At the tail of a quadcopter this piece holds the antennas and must survive being landed on. Datum is the lower deck, midway between two posts of 3.5 mm diameter that stand 21 mm apart. The piece slides down over them; above 18.8 mm the posts belong to another cover. The upper deck, 22 to 24 up, ends 5.7 behind on the centre line. From there its edge slants forward to 2.2 behind at 8 mm to each side, where it steps out to 5.2 behind; the piece's top rises in this notch. A T-shaped control antenna lies across the tail, its middle 10.8 mm behind and 2.9 mm up. Its arms are 1.3 mm thick where they can be held, 10 mm from the middle, and its 2.6 mm stem points forward. It must clip in without tools and not be torn out by grass from the front. The owner may add one central video antenna or two spread ones, on tubes of 3 to 3.5 mm, pointing up and back. Propellers sweep to within 26.6 mm of the centre line on both sides. 2,000 a year.

A rigid holder would snap, or break the antennas, so the piece is moulded in TPU, which folds and comes back.

Each post passes through two full rings, low and high, with 1.25 mm walls and 0.2 mm of play. The control antenna's stem presses into a 2.5 mm seat, 0.1 mm tight. Its arms snap into two hooks with 0.7 mm mouths. The mouths open upward, so a pull from the front only drives the wire deeper.

Three bores rise at 38 degrees, one central and two turned out by 23 degrees each. They narrow to 2.9 mm inside and so grip any tube from 3 to 3.5. Forming them in the mould would take three more slanted slides. At this volume I drill them afterwards in a jig, with the piece chilled so that it cuts cleanly. A 2 mm deep hollow in the front face and pockets in the flanks thin the heavy middle.

The model, in build123d:

```python
"""Tail mount. The brief's datum is at (0, 45.6, 14.5); y runs backward, z up, and the left side is +x."""

from build123d import *

FOOT_H = 9
ARM_T = 3.5
PLATE_T = 2
STANDOFF_L = 22
Z_ARM = FOOT_H
Z_MIDDLE = Z_ARM + ARM_T
Z_DECK = Z_MIDDLE + PLATE_T
Z_TOP = Z_DECK + STANDOFF_L
Z_PAD = Z_TOP + PLATE_T
STANDOFF_D = 3.5
SLEEVE_BORE = STANDOFF_D + 0.2
REAR_POST = (10.5, 45.6)
SLEEVE_D = 6.2
TAIL_SHOULDER, TAIL_TOP, TAIL_FRONT = 33.3, Z_PAD + 0.8, 50
TAIL_KNEE, TAIL_CROWN, TAIL_NECK = (10.6, 56.1, 25.1), (0, 57.4, 27.4), (7.8, 51.3)
TAIL_CHEVRON = [(0, 54.8, 0), (*TAIL_NECK, 0), (TAIL_NECK[0], 48.1, 1), (0, 51.5, 0)]
TAIL_POCKET = [(48.8, 17.6), (53.2, 24.6), (48.8, 28.8)]
TAIL_CORE = (12, 11, 26.2, 2)  # a hollow in the front face: wide, high, its middle's height, deep
TAIL_RINGS, TAIL_POCKET_DEPTH = ((Z_DECK, 19.3), (28.8, TAIL_SHOULDER)), 0.8
VIDEO_HOLE_AT, VIDEO_HOLE_D, VIDEO_RISE, VIDEO_SPREAD = (4.7, 55, 29.5), 3.3, 38, 23
CENTRE_HOLE_AT, CENTRE_HOLE_D = (0, 57.6, 27.2), 3.6
GRIP_D, GRIP_FROM, GRIP_TO = 2.9, 2, 11  # the bores narrow inside, and grip antenna tubes of 3 to 3.5
SLIT_FORK, SLIT_W = 32.2, 0.4
ANTENNA_AT = (56.4, 17.4)
ANTENNA_WIRE = 1.3
ANTENNA_STEM = (2.6, 7.5)
STEM_GRIP = 0.1
HOOK_X, HOOK_W, HOOK_MOUTH, HOOK_ANGLE = 10, 2.4, 0.7, 95
HOOK = [(53, 15.2), (58.4, 15.2, 1.8), (58.4, 19.2, 1.2), (55.8, 19.2, 0.5), (54.6, 22.5), (53, 22.5)]


def outline(corners, r=0):
    """A face through corners; each is rounded by its own radius, or by r."""
    with BuildSketch() as sketch:
        Polygon(*[c[:2] for c in corners], align=None)
        for c in corners:
            if radius := c[2] if len(c) > 2 else r:
                fillet(sketch.vertices().sort_by_distance((c[0], c[1], 0))[0], radius)
    return sketch.sketch


def flipped(corners):
    return [(-c[0], *c[1:]) for c in corners]


def both_sides(places):
    return places + flipped(places)


def facet(a, b, c, outward=(1, 0, 0)):
    """The plane through three corners, facing outward."""
    normal = (Vector(b) - Vector(a)).cross(Vector(c) - Vector(a))
    return Plane(origin=a, z_dir=normal if normal.dot(Vector(outward)) > 0 else -normal)


def upright(a, b):
    return facet((*a, 0), (*b, 0), (*a, 1))


def side(x):
    """A sketch plane at x with y to the right and z up."""
    return Plane.YZ.offset(x)


def turned(profile):
    """The section (radius, height) of a round piece."""
    return Plane.XZ * outline(profile)


TAIL_FLANK = ((REAR_POST[0] + SLEEVE_D / 2, 47.2), TAIL_KNEE[:2])
VIDEO_WAY = Vector(0, 1, 0).rotate(Axis.X, VIDEO_RISE)
CENTRE_BOSS = Plane(origin=CENTRE_HOLE_AT, x_dir=(1, 0, 0), z_dir=VIDEO_WAY)
ANTENNA_BORES = [(CENTRE_BOSS, CENTRE_HOLE_D), *((Plane(origin=at, z_dir=VIDEO_WAY.rotate(Axis.Z, -s * VIDEO_SPREAD)), VIDEO_HOLE_D) for s, at in zip((1, -1), both_sides([VIDEO_HOLE_AT])))]


def antenna_bore(mouth, d):
    with BuildPart() as part:
        revolve(turned([(0, 3), (d / 2, 3), (d / 2, -GRIP_FROM), (GRIP_D / 2, 0.3 * (GRIP_D - d) - GRIP_FROM), (GRIP_D / 2, -GRIP_TO), (0, -GRIP_TO)]))
    return mouth * part.part


def hook_eye():
    """The eye of a hook opens upward, so that a snag from the front only pulls the wire deeper in."""
    with BuildSketch() as sketch, Locations(ANTENNA_AT):
        Circle(ANTENNA_WIRE / 2)
        Rectangle(2, HOOK_MOUTH, rotation=HOOK_ANGLE, align=(Align.MIN, Align.CENTER))
    return sketch.sketch


def flank_pocket():
    """The triangular pocket in the left flank."""
    corners = [Axis((0, y, z), (1, 0, 0)).intersect(upright(*TAIL_FLANK).offset(-TAIL_POCKET_DEPTH)) for y, z in TAIL_POCKET]
    return Face(Wire.make_polygon(corners))


def tail_blank():
    """The tail mount as it is moulded, before its antenna bores are drilled."""
    (wide, front), back = TAIL_FLANK[0], (0, 1, 0)
    with BuildPart() as part:
        extrude(Plane.XY.offset(Z_DECK) * outline([(0, TAIL_FRONT), (7, TAIL_FRONT), (7.8, REAR_POST[1]), (wide, REAR_POST[1]), *TAIL_FLANK, (TAIL_KNEE[0] - 0.7, 58), (0, 58)]), TAIL_SHOULDER - Z_DECK)
        split(bisect_by=facet(TAIL_KNEE, TAIL_CROWN, (*TAIL_NECK, TAIL_SHOULDER + 0.3), back), keep=Keep.BOTTOM)
        split(bisect_by=facet(TAIL_KNEE, TAIL_CROWN, (TAIL_KNEE[0], 53.4, Z_DECK), back), keep=Keep.BOTTOM)
        split(bisect_by=facet((wide - 0.6, front + 1, TAIL_SHOULDER), (wide + 0.2, front + 1, 30.5), (TAIL_KNEE[0] + 0.3, *TAIL_KNEE[1:])), keep=Keep.BOTTOM)
        extrude(Plane.XY.offset(TAIL_SHOULDER - 2) * outline(TAIL_CHEVRON), TAIL_TOP - TAIL_SHOULDER + 2)
        # Two rings on the rear standoff, the pocket in the flank, and the hook for the control antenna's wire
        for low, high in TAIL_RINGS:
            with BuildSketch(Plane.XY.offset(low)):
                with Locations(REAR_POST):
                    Circle(SLEEVE_D / 2)
            extrude(amount=high - low)
        with Locations((*REAR_POST, TAIL_SHOULDER)):
            Hole(SLEEVE_BORE / 2, STANDOFF_L)
        extrude(flank_pocket(), 3, (1, 0, 0), mode=Mode.SUBTRACT)
        extrude(side(HOOK_X) * (outline(HOOK) - hook_eye()), HOOK_W / 2, both=True)
        mirror(about=Plane.YZ)
        with BuildSketch(Plane.XZ.offset(-TAIL_FRONT)), Locations((0, TAIL_CORE[2])):
            RectangleRounded(*TAIL_CORE[:2], 1.5)
        extrude(amount=-TAIL_CORE[3], mode=Mode.SUBTRACT)
        # The boss for a single video antenna
        with BuildSketch(CENTRE_BOSS):
            RegularPolygon(CENTRE_HOLE_D / 2 + 1, 6, major_radius=False)
        extrude(amount=-5)
        # The slits from the three bores to the top are grooves, and the antennas' leads are threaded through the bores
        with BuildSketch(Plane.XZ.offset(-TAIL_FRONT - 1)) as slits:
            for x, _, z in (*both_sides([VIDEO_HOLE_AT]), CENTRE_HOLE_AT, (0, 0, TAIL_TOP + 1)):
                SlotCenterPoint((x / 2, (z + SLIT_FORK) / 2), (x, z), SLIT_W)
        add(extrude(slits.sketch, -10, mode=Mode.PRIVATE) - Pos(0, -SLIT_W, -SLIT_W / 2) * part.part, mode=Mode.SUBTRACT)
        # The seat of the control antenna
        with Locations(Plane(origin=(0, *ANTENNA_AT), z_dir=back)):
            Hole((ANTENNA_STEM[0] - STEM_GRIP) / 2, 10)
        with Locations(Plane(origin=(0, *ANTENNA_AT), z_dir=(1, 0, 0))):
            Cylinder(2.2, 14, mode=Mode.SUBTRACT)
    return part.part


with BuildPart() as part:
    add(tail_blank())
    add([antenna_bore(*bore) for bore in ANTENNA_BORES], mode=Mode.SUBTRACT)

result = part.part
```
